Two small gearmotors turn and tilt a robot's camera, and each needs a slipping pinion so that a knock on the camera doesn't strip the gearhead. This hub sits on the motor's 3 mm shaft, which has a flat and reaches 12 mm from the motor's face. A brass pinion, bore 8 mm, lies from 8 to 13.5 mm and must slip at 0.55 N m. A washer 1.5 mm thick, which has to turn with the hub, a disc spring 0.6 mm high when squeezed to 293 N, and a thin M6 nut of 3 mm follow it. The motor is screwed to a 2 mm plate, which lies on its face and has a 7.2 mm hole round the shaft. The motor's two screw heads, 3.8 mm wide and 6.5 mm from the axis, rise to 4 mm, and a second plate closes the space at 22 mm. Plan for 200 a year.

I turn this from 303 stainless in one bar: foot, collar, journal and thread in a row, with a 3 mm reamed bore right through.

The foot is 8.5 mm across, which passes between the motor's screw heads with 0.35 mm to spare on each side. It starts at 2.5 mm, half a millimetre clear of the motor's plate, and holds an M3 set screw that bears on the shaft's flat. A 13 mm collar, 1 mm thick, is the first friction face for the pinion.

The journal of 7.96 mm ends at 13 mm, half a millimetre inside the pinion. So the washer squeezes the pinion and not the hub's shoulder. From there an M6 thread runs to 19.5 mm, just past the nut. Two flats, 5.2 mm apart, are milled along the thread; they turn the washer with the hub, so that slipping can't loosen the nut.

The part in CadQuery (millimetres):

```python
"""Pinion hub."""

import cadquery as cq

PINION_START = 8  # from the motor's face
PINION_SCREW = 4.75
PINION_FLAT = 2.6
EDGE = 0.2
START, SHOULDER, SEAT, TOP = 2.5, 7, 13, 19.5
BODY_R, FLANGE_R, PINION_R, WASHER_R, BORE_R = 8.5 / 2, 13 / 2, 7.96 / 2, 6 / 2, 3 / 2

# Half of the turned piece's section, with its corners chamfered
section = [
    (BODY_R - EDGE, START),
    (BODY_R, START + EDGE),
    (BODY_R, SHOULDER),
    (FLANGE_R - EDGE, SHOULDER),
    (FLANGE_R, SHOULDER + EDGE),
    (FLANGE_R, PINION_START - EDGE),
    (FLANGE_R - EDGE, PINION_START),
    (PINION_R, PINION_START),
    (PINION_R, SEAT - EDGE),
    (PINION_R - EDGE, SEAT),
    (WASHER_R, SEAT),
    (WASHER_R, TOP - EDGE),
    (WASHER_R - EDGE, TOP),
    (BORE_R + EDGE, TOP),
    (BORE_R, TOP - EDGE),
    (BORE_R, START + EDGE),
    (BORE_R + EDGE, START),
]
hub = cq.Workplane("XZ").polyline(section).close().revolve(360, (0, 0), (0, 1))

# flats that drive the washer
flats = (
    cq.Workplane("XY", origin=(0, 0, SEAT))
    .pushPoints([(PINION_FLAT + 1, 0), (-PINION_FLAT - 1, 0)])
    .rect(2, 8)
    .extrude(10)
)

PINION_TAP = cq.Workplane("YZ", origin=(BODY_R, 0, PINION_SCREW)).circle(3 / 2).extrude(-3.4)

result = hub.cut(flats).cut(PINION_TAP)
```
